Helium leaves a motor can through a screwed-in hose coupling, and the can's 4 mm steel end is too thin to hold it. Design the piece that carries the coupling.

Datum: the outer face of the can's end, on the can's axis. The hole for your part is 22 mm in diameter, centred 20 mm below the axis. The end is flat out to a radius of 40 mm. Another welded boss, 33 mm across, is centred 15 mm above the axis, and its weld must stay within reach of a torch.

The coupling has an M16 × 1.5 tail 10 mm long, a 25.4 mm hexagon that seats on your outer face, and an O-ring of 16 mm bore and 1.5 mm cord. Pressure is 16 bar at most. The can is painted outside, but the seat must stay bare. Quantity: 300 a year.

A bare sealing face on plain steel would rust, so the boss is 304L, turned and tapped from bar. Welding it to the steel can calls for a filler meant for that pair.

A spigot of 21.9 mm fills the can's 22 mm hole and is 4 mm long, flush with the inside. With 6 mm standing outside, the hole is 10 mm long, as long as the coupling's tail, and 8.85 mm of it carries thread.

The outer part is 27 mm across. That carries the hexagon's flats and leaves 5 mm to the next boss for the torch; a 33 mm boss here would leave only 2 mm.

The O-ring sits in a recess 20 mm across and 1.15 mm deep at the mouth of the thread, squeezed by 23%. Pressure over that circle pushes the coupling out with 314 mm² × 1.6 MPa = 503 N, a light load for an M16 thread. The outer edge has a 0.5 mm chamfer.

The part in CadQuery (millimetres):

```python
"""Return boss, drawn about its own axis, 20 mm below the can's. The can's outer face is z = 0, and z points outward."""

import cadquery as cq

PLAY = 0.05  # on each side, between the spigot and the can's hole
EDGE = 0.5
GLAND = {1.5: (1.15, 2), 2: (1.5, 2.65), 3: (2.3, 4)}  # O-ring cord: depth and width of its room
CAN_T = 4
CAN_HOLE = 22
RETURN_BOSS = 27
RETURN_BOSS_H = 6
TAIL_D = 16

depth, width = GLAND[1.5]

result = (
    cq.Workplane("XY")
    .circle(RETURN_BOSS / 2)
    .extrude(RETURN_BOSS_H)
    .faces(">Z")
    .edges()
    .chamfer(EDGE)
    .faces("<Z")
    .workplane()
    .circle((CAN_HOLE - 2 * PLAY) / 2)
    .extrude(CAN_T)
    .faces(">Z")
    .workplane()
    .cboreHole(TAIL_D, TAIL_D + 2 * width, depth)
)
```
